A robot arm for 165 kg of payload, itself 1,210 kg, needs a footing between its cast base and a workshop floor, 2,000 a year. Measured from the robot's vertical axis, the floor anchors are M20 at x = ±545 and y = −320 and +400 mm. The base has eight 24 mm holes for M20 screws at (±276, ±222) and (±222, ±276); its foot and washer take 43 mm of a 70 mm screw. A hose chain's guide rests on top, held by M8 screws at radius 497.5 mm at −53.5°, −111.6° and −169.7°. The chain's end bracket has two more at radii 468 and 528 mm near −44°, and a post has two at (500, −402) and (566, −402). The arm tips the base with up to 17 kN·m in any direction. Everything fixed must stay within 1,350 × 1,200 mm.

The plate has to spread a tipping moment to four anchors and give the base its threads. With the anchors 780 mm from the far edge in the worst direction, two of them pull about 17 / 0.78 / 2 = 11 kN each, neglecting the robot's weight.

Thickness follows from the base screws. They reach 27 mm into the plate, so 30 mm S235 gives 1.35 diameters of thread without a nut underneath, where no fitter could reach. The seven M8 threads are blind, 19 mm deep.

The outline is 1,180 × 1,025 mm, which leaves 45 mm beside the anchors and carries the chain's screw circle. The corners are cut off by 50 mm. Plasma suits a plain outline in 30 mm plate. All holes are drilled, since threads and anchors need round, square holes. Paint protects the rest.

The part in FreeCAD (millimetres):

```python
"""Floor plate."""

import math
import FreeCAD as App
import Part
from FreeCAD import Vector

PITCH = {3: 0.5, 4: 0.7, 5: 0.8, 6: 1, 8: 1.25, 10: 1.5, 12: 1.75, 16: 2, 20: 2.5}
TAP_DRILL = {3: 2.5, 4: 3.3, 5: 4.2, 6: 5, 8: 6.8, 10: 8.5, 12: 10.2, 16: 14, 20: 17.5}
CLEAR = {3: 3.4, 4: 4.5, 5: 5.5, 6: 6.6, 8: 9, 10: 11, 12: 13.5, 16: 17.5, 20: 22}  # ISO 273, medium
PLATE_W, PLATE_FRONT, PLATE_BACK, PLATE_T, PLATE_CORNER = 1180, -565, 460, 30, 50
CHAIN_PITCH = 72
CHAIN_R = 497
LOWER_RUN = (-56, 15)
POST_Y = -440
FOLD_ANGLE = -106
FIXED_COUNT = 7

UP = Vector(0, 0, 1)
DOWN = Vector(0, 0, -1)
FOOT_HOLES = [Vector(i * x, j * y, PLATE_T) for i in (1, -1) for j in (1, -1) for x, y in ((276, 222), (222, 276))]


def drill_point(d, angle=140):
    return d / 2 / math.tan(math.radians(angle / 2))


def drilled(places, d, depth):
    return [Part.makeCylinder(d / 2, depth, place, DOWN) for place in places]


def tapped(places, m, depth):
    """Blind threads; the core hole runs three pitches deeper."""
    r, core = TAP_DRILL[m] / 2, depth + 3 * PITCH[m]
    tools = []
    for place in places:
        thread = Part.makeCylinder(m / 2, depth, place, DOWN)
        drill = Part.makeCylinder(r, core, place, DOWN)
        tip = Part.makeCone(r, 0, drill_point(2 * r), place + DOWN * core, DOWN)
        tools.append(thread.multiFuse([drill, tip]).removeSplitter())
    return tools


def on_chain(angle, x, y):
    """A point on the plate's top, turned about the centre of the chain."""
    return App.Rotation(UP, angle).multVec(Vector(x, y, PLATE_T))


CHAIN_STEP = math.degrees(CHAIN_PITCH / CHAIN_R)
LOWER_LINKS = [LOWER_RUN[0] - k * CHAIN_STEP for k in range(LOWER_RUN[1])]
CHAIN_ANCHOR = FOLD_ANGLE + FIXED_COUNT * CHAIN_STEP  # under the chain's last link
CHAIN_HOLES = [on_chain(link, CHAIN_R, 22) for link in LOWER_LINKS[::7]]
CHAIN_HOLES += [on_chain(CHAIN_ANCHOR, CHAIN_R + x, 32) for x in (-30, 30)]
POST_HOLES = [Vector(x, POST_Y + 38, PLATE_T) for x in (500, 566)]
ANCHOR_HOLES = [Vector(x, y, PLATE_T) for x in (-545, 545) for y in (-320, 400)]

plate = Part.makeBox(PLATE_W, PLATE_BACK - PLATE_FRONT, PLATE_T, Vector(-PLATE_W / 2, PLATE_FRONT, 0))
plate = plate.makeChamfer(PLATE_CORNER, [e for e in plate.Edges if e.BoundBox.ZLength > PLATE_T / 2])
plate = plate.cut(drilled(FOOT_HOLES, 20, PLATE_T))  # M20
plate = plate.cut(drilled(ANCHOR_HOLES, CLEAR[20], PLATE_T))
plate = plate.cut(tapped(CHAIN_HOLES + POST_HOLES, 8, 19))

result = plate
Part.show(result)
```
